A long tube drives the gripper's sliding floor through a pinion at each end. The motor holds one end. At the other we need a short journal between the tube and its bearing.

Datum is the tube's end, outward positive. The tube is 25 mm outside, reamed to 20 mm for 45 mm inward. A 6 mm cross hole at −26 mm goes through pinion hub and tube, and the journal must be held there too. The pinion's teeth are centred at −10 mm and push sideways with up to 1.7 kN. A plate with a 32.5 mm hole lies at 10 to 22 mm. The bearing's inner ring, 20 mm bore, spans 24 to 55 mm and clamps with a grub screw near its outer end. Leave the space beyond 65 mm free. Splashes reach it. 300 a year.

The journal carries the pinion's side push to the bearing and no torque worth naming, so bending sizes it. The bearing's middle lies 40 mm from the tube's end, and there the journal stands alone: 1,700 × 40 / (π × 20³/32) = 87 MPa. C45 takes that without hardening, and 20 mm fits both bores without a step.

It is 98 mm long. 40 mm sits in the tube, 5 mm short of the end of its reamed bore, and the rest reaches just past the bearing ring, so the grub screw bites on full diameter. The body is 19.96 mm, a sliding fit by hand. The last 3 mm at each end are turned down to 19 mm to lead it into tube and bearing.

A 6 mm hole, 14 mm from the inner end, takes the same spring pin as the pinion, so one pin holds all three. It is turned from bar, drilled across in a jig and blackened, since paint would spoil the fit.

The model, in CadQuery:

```python
"""Drive stub. Z runs outward from its inner end; the tube's end lies at Z = 40."""

import cadquery as cq

SLIP = 0.04

PLATE_X = 730
PLATE_THICK = 12
RAIL_HIGH = 30
FLOOR_HALF = PLATE_X - RAIL_HIGH
DRIVE_PIN_X = FLOOR_HALF - 6
STUB_X = 680

part = (
    cq.Workplane("XY")
    .circle(19 / 2)
    .extrude(3)
    .faces(">Z")
    .workplane()
    .circle((20 - SLIP) / 2)
    .extrude(PLATE_THICK + 80)
    .faces(">Z")
    .workplane()
    .circle(19 / 2)
    .extrude(3)
)

drive_pin_hole = (
    cq.Workplane("YZ")
    .center(0, DRIVE_PIN_X - STUB_X)
    .circle(6 / 2)
    .extrude(11, both=True)
)

result = part.cut(drive_pin_hole)
```
